Design the plate that carries everything on a 114 g quadcopter; 12,000 a year. Datum: middle of the motor pattern, y aft.

- Motors at (±48.75, ±37.5): four M2 on a 9 mm circle, with a shaft clip 2.9 across in the middle.
- Control board screws, M2: (±18, -3), (0, -21), (0, 15).
- Body posts at (±10.75, -27) and (±10.75, 21): 3.3 mm spigots, 1.4 long, in the top face, with M2 screws through them.
- Tail bracket screws, M2: (±7.6, 33.2). Cable tie 1.8 wide, down at (±5.1, 26.5).
- Power plug 10.2 x 5.2, through the plate at (0, 35.6).
- A 1.2 mm antenna rod crosses at y 40.5, its axis 1 mm above the top face. It must be kept from dropping at x ±5.3 to 7.2.
- USB socket, through at (0, -15.5).
- Propeller guards: a slot 3.4 x 2.4 through each arm's end, its long side across the arm, 6.3 mm outboard of the motor's axis.
- Battery strap 16 x 0.8 round the plate at y 1, with a flat sheet stuck over it.

A crash puts 100 N up or down on one motor without lasting bend. Low mass matters.

The 100 N at a motor decides the section. In 7075-T6, 3 mm thick, an arm root 6.9 wide has a modulus of 10.3 mm³ and yields at 10.3 x 500 / 39 = 130 N. The arms taper to 5 mm near the motor, where the moment is small.

The plate is routed, then tumbled and anodised. Punching is out, because only 1.05 mm of metal stands beside each side board screw. Every corner of the outline has a radius that a cutter can follow.

The strap lies in a recess 1 mm deep between its two slots, so the sheet above stays flat. Counterbores of 3.4 mm, 1.5 deep, locate the posts. A 3.6 mm hole under each motor clears the shaft clip.

At the tail, the plug's window opens between two prongs that reach y 43 and lie under the antenna rod. A 14 x 7 window passes the USB socket, and a 13 x 14.5 one saves mass.

The model, in CadQuery:

```python
"""Frame."""

import math
import cadquery as cq

MOTOR_X, MOTOR_Y = 48.75, 37.5
FRONT_SWEEP, REAR_SWEEP = 37.5, 35.5  # arms, from the x axis
STACK_Y = -3  # middle of the board stack
STACK_HOLES = 25.5  # standard 25.5 x 25.5 whoop pattern
STACK_REACH = STACK_HOLES / math.sqrt(2)  # the control board lies diamond-wise
POST_X = 10.75
POST_Y = 24
M2_CLEAR = 2.2
SPIGOT_SEAT, SPIGOT_L, SPIGOT_PLAY = 3.4, 1.4, 0.1  # the body posts stand in counterbores of the frame
FRAME_T, ARM_W, ARM_ROOT_W = 3, 5, 7
FRAME_NOSE = [(13.3, -29.6, 2.5), (13.3, -25.6, 2), (11.8, -23.4, 2)]  # x, y, corner radius
FRAME_WAIST = [(20.2, -1, 3), (18.6, 3, 3)]
FRAME_TAIL = [(12.9, 23, 3), (9.7, 27, 3), (9.7, 35.4, 2)]
PRONG_X, PRONG_Y, PRONG_R = (3.1, 7.3), (36.4, 43), 0.6  # two prongs carry the tail bracket and shut the dipole in
PLUG_WINDOW, PLUG_WINDOW_R = (11.2, 5.4), 1.25
FRONT_ROOTS, REAR_ROOTS = ((43.6, 4.2), (38.8, 2)), ((39.6, 2), (38.2, 2.5))  # length of each edge of an arm, radius at its root
PAD_HALF = [(-9, ARM_W / 2, 5), (-5, 5.9, 2), (-1.9, 5.9, 1.5), (0, 4.9, 1.5), (1.9, 6.1, 1.5), (4.3, 6.1, 2), (9.3, 1.9, 1.5)]  # along and across the arm, corner radius
GUARD_AT, GUARD_SLOT = 6.3, (3.4, 2.4)
SHAFT_RELIEF = 3.6
STRAP_SLOT_X, STRAP_SLOT, STRAP_RECESS = 9.6, (17.5, 2), 1
FRAME_WINDOWS = [((0, -15), (14, 7)), ((0, 1), (13, 14.5))]  # middle and size: for the USB socket, and for lightness
WINDOW_R = 1.5
MOTOR_PCD = 9  # four M2 on a 9 circle
COLUMN_AT = (7.6, 33.2)
CAP_D = 6.3
STRAP_Y = 1
PLUG_Y = 35.6
POWER_D = 1.8
TIE_Y = 26.5
TIE_T = 0.8
POWER_ANGLE = 20  # the battery leads lie against the capacitor, so far above its middle
POWER_X = (CAP_D + POWER_D) / 2 * math.cos(math.radians(POWER_ANGLE))
POSTS = [(side * POST_X, STACK_Y + end * POST_Y) for end in (-1, 1) for side in (1, -1)]
STACK_SCREWS = [(STACK_REACH, STACK_Y), (-STACK_REACH, STACK_Y), (0, STACK_Y - STACK_REACH), (0, STACK_Y + STACK_REACH)]
COLUMNS = [(side * COLUMN_AT[0], COLUMN_AT[1]) for side in (1, -1)]
TIE_HOLES = [(side * (POWER_X + (POWER_D + TIE_T) / 2), TIE_Y) for side in (1, -1)]
ARMS = [cq.Location((x, y, 0), (0, 0, 1), angle) for x, y, angle in (
    (MOTOR_X, -MOTOR_Y, -FRONT_SWEEP), (-MOTOR_X, -MOTOR_Y, 180 + FRONT_SWEEP),
    (MOTOR_X, MOTOR_Y, REAR_SWEEP), (-MOTOR_X, MOTOR_Y, 180 - REAR_SWEEP))]  # at the motors, x outward
MOTOR_SCREWS = [(MOTOR_PCD / 2 * math.cos(math.radians(45 + 90 * k)), MOTOR_PCD / 2 * math.sin(math.radians(45 + 90 * k))) for k in range(4)]


def on_arm(place, u, v):
    return (place * cq.Location((u, v, 0))).toTuple()[0][:2]


def rounded_polygon(corners):
    """Closed outline through corners of x, y and radius."""
    points = [cq.Vector(x, y) for x, y, _ in corners]
    arcs = []
    for i, (_, _, r) in enumerate(corners):
        corner = points[i]
        arriving = (corner - points[i - 1]).normalized()
        leaving = (points[(i + 1) % len(points)] - corner).normalized()
        setback = r * math.tan(arriving.getAngle(leaving) / 2)
        arcs.append((corner - arriving * setback, corner + leaving * setback))
    outline = cq.Workplane("XY").moveTo(arcs[-1][1].x, arcs[-1][1].y)
    for start, end in arcs:
        outline = outline.lineTo(start.x, start.y).tangentArcPoint((end.x, end.y), relative=False)
    return outline.close()


def frame_outline():
    """One outline with a radius at each corner: nose, front arm, waist, rear arm, tail, prong and the plug's window, then the same on the right."""
    def arm(place, root_front, root_rear):
        corners = [(-root_front[0], -ARM_ROOT_W / 2, root_front[1]), *((u, -v, r) for u, v, r in PAD_HALF), *reversed(PAD_HALF), (-root_rear[0], ARM_ROOT_W / 2, root_rear[1])]
        return [(*on_arm(place, u, v), r) for u, v, r in corners]

    (inner, outer), (root, tip), (flank, back) = PRONG_X, PRONG_Y, (side / 2 for side in PLUG_WINDOW)
    prong = [(outer, root, WINDOW_R), (outer, tip, PRONG_R), (inner, tip, PRONG_R), (inner, PLUG_Y + back, PRONG_R), (flank, PLUG_Y + back, PLUG_WINDOW_R), (flank, PLUG_Y - back, PLUG_WINDOW_R)]
    half = [*FRAME_NOSE, *arm(ARMS[0], *FRONT_ROOTS), *FRAME_WAIST, *arm(ARMS[2], *REAR_ROOTS), *FRAME_TAIL, *prong]
    return rounded_polygon([*half, *((-x, y, r) for x, y, r in reversed(half))])


def rounded_block(width, height, depth, radius):
    return cq.Workplane("XY").box(width, height, depth, centered=(True, True, False)).edges("|Z").fillet(radius)


frame = (
    frame_outline().extrude(FRAME_T)
    .pushPoints([arm * cq.Location((GUARD_AT, 0, 0)) for arm in ARMS])
    .slot2D(*GUARD_SLOT, 90).cutBlind(FRAME_T)
    .pushPoints([(STRAP_SLOT_X, STRAP_Y), (-STRAP_SLOT_X, STRAP_Y)])
    .slot2D(*STRAP_SLOT, 90).cutBlind(FRAME_T)
)
for (x, y), size in FRAME_WINDOWS:
    frame = frame.cut(rounded_block(*size, FRAME_T, WINDOW_R).translate((x, y, 0)))

# the strap lies flush under the insulating sheet
strap = rounded_block(2 * STRAP_SLOT_X + STRAP_SLOT[1], STRAP_SLOT[0], STRAP_RECESS, STRAP_SLOT[1] / 2 - 0.001)
frame = frame.cut(strap.translate((0, STRAP_Y, FRAME_T - STRAP_RECESS)))

motor_holes = [on_arm(arm, *screw) for arm in ARMS for screw in MOTOR_SCREWS]
frame = (
    frame.faces(">Z").workplane(origin=(0, 0, FRAME_T))
    .pushPoints(POSTS).cboreHole(M2_CLEAR, SPIGOT_SEAT, SPIGOT_L + SPIGOT_PLAY)
    .pushPoints([*COLUMNS, *STACK_SCREWS, *TIE_HOLES, *motor_holes]).hole(M2_CLEAR)
    .pushPoints([on_arm(arm, 0, 0) for arm in ARMS]).hole(SHAFT_RELIEF)
)

result = frame
```
